- Holds the lower bearings of a lift's ball screw over its belt drive, and carries the motor's plate beside them.
- Datum: screw axis, on the base plate's top face; x points to the motor.
- Base plate: M6 threads at (-50, ±32) and (136, ±20); 6 mm dowels, 10 mm proud, at (-50, 0) and (136, 0).
- Bearing pair: 32 mm outside, 18 long, lower face at z = 40. Its cap has a 2 mm spigot and M4 screws at radius 22, at 45 degrees to x.
- Belt drive: z = 10.5 to 27 round the screw, 74 mm across. The motor's pulley at x = 101, 38 mm across, comes in from above with its motor and moves ±2 mm along x.
- Motor plate: lies at z = 40; M5 screws at (53, ±30), (85, -46) and (132, -46).
- Free room: x = -75 to 147, y = -55 to 43.
- Screw force: up to 4 kN, either way.
- Yearly need: 40.

The belt has to pass under the bearings, so the piece becomes a bridge: two legs, a tunnel 170 mm wide and 30 high, and a 10 mm roof. It is milled from aluminium 6061-T6. Feet and tunnel come first; the block then stands on its feet for the bearing seat, which makes the screw square to the base.

A 56 mm boss on the roof holds the bearings in a 31.98 mm seat, a light press fit. It ends 0.4 mm short of the cap, so the cap squeezes the outer rings and not the boss.

The screw stands 42 mm from one leg and 128 from the other. At 4 kN the roof sees 4,000 x 42 x 128 / 170 = 126 N m there and 99 N m at the boss's edge, where 93 x 10²/6 mm³ gives 64 MPa. The alloy yields at about 276.

A slot 44 mm wide lets the 38 mm pulley through and leaves it room to tension the belt. Reamed 6.05 mm holes slip over the dowels.

The model, in build123d:

```python
"""Lift bracket.

The piece stands on z = 0, the base plate's top face, with the screw's axis at SCREW_AT, (-10, 140), and not at the origin.
THRUST_Z, CAP_Z and THRUST_BOSS_TOP count from 40 mm (FLOOR_Z) below that face."""

import math
from functools import cache
from build123d import *

def ring(radius, count, start=0, centre=(0, 0)):
    """Points evenly spaced on a circle."""
    return polar(radius, [start + 360 * k / count for k in range(count)], centre)


def polar(radius, angles, centre=(0, 0)):
    return [(centre[0] + radius * math.cos(math.radians(a)), centre[1] + radius * math.sin(math.radians(a))) for a in angles]


PITCH = {2: 0.4, 3: 0.5, 4: 0.7, 5: 0.8, 6: 1, 8: 1.25, 10: 1.5, 12: 1.75}
CLEARANCE = {2: 2.4, 3: 3.4, 4: 4.5, 5: 5.5, 6: 6.6, 8: 9, 10: 11}
COUNTERBORE = {4: (8, 4.5), 5: (9.5, 5.5), 6: (11, 6.5), 8: (14, 8.5), 10: (17.5, 10.5)}
LEAD_IN = 0.5
DOWEL_SLIP = {4: 4.05, 6: 6.05, 12: 12.05}  # reamed holes in the piece that lifts off its dowels
SEAT_GRIP = 0.02
BASE_T = 20
FLOOR_Z = 2 * BASE_T
SCREW_AT = (-10, 140)
LIFT_CENTRES = 101
LIFT_MOTOR_AT = (SCREW_AT[0] + LIFT_CENTRES, SCREW_AT[1])
BRACKET_BOX, BRACKET_H, TUNNEL_X, TUNNEL_H = (-68, 134, 87, 180), 40, (-52, 118), 30
BRACKET_SCREWS = [(-60, 108), (-60, 172), (126, 120), (126, 160)]
BRACKET_DOWELS = [(x, SCREW_AT[1]) for x in (-60, 126)]
THRUST_OD, THRUST_W, THRUST_Z, THRUST_BOSS_D = 32, 18, 80, 56
CAP_SCREWS = ring(22, 4, 45)
CAP_SPIGOT = 2
CAP_GAP = 0.4
LIFT_PLATE_SCREWS = [(43, 110), (43, 170), (75, 94), (122, 94)]
TENSION_TRAVEL = 4
FLIP = Rot(180, 0, 0)


def shifted(points, by):
    return [(x + by[0], y + by[1]) for x, y in points]


def above(z, points, frame=Pos()):
    """Places on a face that looks up."""
    return [frame * Pos(x, y, z) for x, y in points]


def below(z, points, frame=Pos()):
    """Places on a face that looks down."""
    return [frame * Pos(x, y, z) * FLIP for x, y in points]


def half_section(points, lead_in=0):
    """The outline (radius, height), listed anticlockwise, on the XZ plane, with its outside corners chamfered."""
    corners = []
    for a, b, c in zip([points[-1], *points], points, [*points[1:], points[0]]):
        into, out = Vector(b) - Vector(a), Vector(c) - Vector(b)
        size = min(lead_in, into.length / 3, out.length / 3)
        if size and b[0] and into.normalized().cross(out.normalized()).Z > 0.99:
            corners += [Vector(b) - into.normalized() * size, Vector(b) + out.normalized() * size]
        else:
            corners.append(Vector(b))
    return Plane.XZ * Face(Wire.make_polygon(corners))


def holes(places, *steps):
    """Cuts a hole at each place; steps are its (diameter, depth) corners from the mouth down."""
    wall = [(d / 2, -depth) for d, depth in steps]
    outline = [(0, 0), *wall] + ([(0, wall[-1][1])] if wall[-1][0] else [])
    with Locations(*places):
        add(Solid.revolve(half_section(outline), 360, Axis.Z), mode=Mode.SUBTRACT)


def drilled(places, d, depth):
    holes(places, (d, 0), (d, depth))


def blind(places, d, depth):
    """A hole that ends in the point of a 140 degree drill."""
    holes(places, (d, 0), (d, depth), (0, depth + d / 2 * math.tan(math.radians(20))))


def tapped(places, d, depth):
    """A blind thread, with its tap drill two pitches deeper."""
    core, floor = d - PITCH[d], depth + 2 * PITCH[d]
    holes(places, (d, 0), (d, depth), (core, depth), (core, floor), (0, floor + core / 2 * math.tan(math.radians(20))))


def counterbored(places, d, through, sink=None):
    wide, sink = COUNTERBORE[d][0], sink or COUNTERBORE[d][1]
    holes(places, (wide, 0), (wide, sink), (CLEARANCE[d], sink), (CLEARANCE[d], through))


def bored(places, d, depth):
    """A seat with its lead-in."""
    holes(places, (d + 2 * LEAD_IN, 0), (d, LEAD_IN), (d, depth))


def box_outline(x0, x1, y0, y1, radius=0, clip=0):
    with BuildSketch() as outline:
        with Locations(((x0 + x1) / 2, (y0 + y1) / 2)):
            Rectangle(x1 - x0, y1 - y0)
        if radius:
            fillet(outline.vertices(), radius)
        if clip:
            chamfer(outline.vertices(), clip)
    return outline.sketch


def discs(points, d):
    with BuildSketch() as outline:
        with Locations(*points):
            Circle(d / 2)
    return outline.sketch


def slots(points, width, travel, angle=0):
    with BuildSketch() as outline:
        with Locations(*points):
            SlotCenterToCenter(travel, width, rotation=angle)
    return outline.sketch


def raise_from(z, outline, height):
    extrude(Pos(0, 0, z) * outline, height, dir=(0, 0, 1))


def cut_from(z, outline, height):
    extrude(Pos(0, 0, z) * outline, height, dir=(0, 0, 1), mode=Mode.SUBTRACT)


CAP_Z = THRUST_Z + THRUST_W + CAP_SPIGOT
THRUST_BOSS_TOP = CAP_Z - CAP_GAP


@cache
def make_lift_bracket():
    """A bridge over the lift belt: it seats the ball screw's thrust bearings and carries the motor plate."""
    top = THRUST_BOSS_TOP - FLOOR_Z
    with BuildPart() as part:
        raise_from(0, box_outline(*BRACKET_BOX, radius=3), BRACKET_H)
        raise_from(BRACKET_H, discs([SCREW_AT], THRUST_BOSS_D), top - BRACKET_H)
        cut_from(0, box_outline(*TUNNEL_X, *BRACKET_BOX[2:]), TUNNEL_H)
        bored(above(top, [SCREW_AT]), THRUST_OD - SEAT_GRIP, THRUST_BOSS_TOP - THRUST_Z)
        drilled(above(top, [SCREW_AT]), THRUST_OD - 5, top - TUNNEL_H)
        cut_from(TUNNEL_H, slots([LIFT_MOTOR_AT], 44, TENSION_TRAVEL), BRACKET_H - TUNNEL_H)
        tapped(above(top, shifted(CAP_SCREWS, SCREW_AT)), 4, 9)
        counterbored(above(BRACKET_H, BRACKET_SCREWS), 6, BRACKET_H)
        blind(below(0, BRACKET_DOWELS), DOWEL_SLIP[6], 12)
        drilled(above(BRACKET_H, LIFT_PLATE_SCREWS[:3]), 5, BRACKET_H - TUNNEL_H)
        tapped(above(BRACKET_H, LIFT_PLATE_SCREWS[3:]), 5, 13)
    return part.part


result = make_lift_bracket()
```
